Two of these drive the flat edge belts of a short conveyor, 80 a year in all. The belt is 12 mm wide and 2 mm thick, and its middle runs 24 mm from the face of the side rail. The belt's upper surface must be 32 mm above the shaft's axis, and the pallets riding on it must touch nothing but belt.

The shaft is 12 mm, ground, with a flat 5 mm from its axis, centred 9 mm from the rail's face. A ball bearing lies flush with that face; its inner ring ends at 17.1 mm diameter, and only that ring may be touched. The motor can give 4 N m if one belt jams. The belt must not wander off, and the part has to come off the shaft for service.

Belt height fixes the track: 2 x (32 - 2) = 60 mm. It is 13 mm wide, half a millimetre clear on each side of the belt. Flanges of 63 mm keep the belt on. They stand 1.5 mm above the track, less than the belt's 2 mm, so a pallet never rubs on them.

A 24 mm hub reaches toward the rail and holds an M5 set screw over the shaft's flat, 9 mm from the rail's face. The flat keeps the wheel from slipping round if a belt jams, and the screw lets it come off. The hub's last millimetre is only 16.5 mm across, so it meets the bearing's inner ring alone.

It is turned from 6061 bar. Track and 12.02 mm bore are cut in one chucking, which keeps the belt from pulsing. Anodising hardens the track.

CAD program (build123d, mm):

```python
"""Drive wheel."""

from build123d import *

RIGHT = Vector(1, 0, 0)
BACK = Vector(0, 1, 0)
PITCH = {3: 0.5, 4: 0.7, 5: 0.8, 6: 1.0, 8: 1.25, 10: 1.5, 12: 1.75, 16: 2.0}
DRIVE_SHAFT = 12
WHEEL = 60
WHEEL_RIM = 63
WHEEL_WIDE = 16
WHEEL_HUB = 24
EDGE_BELT_INSET = 24


def face_at(point, normal, x=None):
    """A work plane whose z points out of a face."""
    normal = Vector(normal)
    return Plane(Vector(point), x_dir=x or (BACK if abs(normal.X) > 0.9 else RIGHT), z_dir=normal)


def rods(plane, points, d, depth):
    """Cylinders that go into a face, to be cut as holes."""
    return [Solid.make_cylinder(d / 2, depth, Plane(plane.from_local_coords((*p, 0)), x_dir=plane.x_dir, z_dir=-plane.z_dir)) for p in points]


def drill(plane, points, d, depth):
    """Holes from a face, in the part that is being built."""
    add(rods(plane, points, d, depth), mode=Mode.SUBTRACT)


def tap(plane, points, d, depth, blind=True):
    """Tapped holes; a blind one is drilled three pitches deeper than its thread."""
    drill(plane, points, d, depth)
    if blind:
        drill(plane, points, round(d - PITCH[d], 1), depth + 3 * PITCH[d])


def turned(outline):
    """A solid of revolution about z from (diameter, z) points."""
    with BuildPart() as part:
        with BuildSketch(Plane.XZ):
            Polygon(*[(d / 2, z) for d, z in outline], align=None)
        revolve(axis=Axis.Z)
    return part.part


def set_screw_face(hub, z):
    return face_at((hub / 2, 0, z), RIGHT)


WHEEL_SCREW_Z = 9


def wheel_rim():
    """From the rail's side outward: a flat track between two low flanges."""
    z0, z1 = EDGE_BELT_INSET - WHEEL_WIDE / 2, EDGE_BELT_INSET + WHEEL_WIDE / 2
    return [(WHEEL_RIM, z0), (WHEEL_RIM, z0 + 1.5), (WHEEL, z0 + 1.5), (WHEEL, z1 - 1.5), (WHEEL_RIM, z1 - 1.5), (WHEEL_RIM, z1)]


def drive_wheel_outline():
    rim, bore = wheel_rim(), DRIVE_SHAFT + 0.02
    return [(bore, 0), (16.5, 0), (16.5, 1), (WHEEL_HUB, 1), (WHEEL_HUB, rim[0][1]), *rim, (bore, rim[-1][1])]


with BuildPart() as wheel:
    add(turned(drive_wheel_outline()))
    tap(set_screw_face(WHEEL_HUB, WHEEL_SCREW_Z), [(0, 0)], 5, WHEEL_HUB / 2, blind=False)

result = wheel.part
```
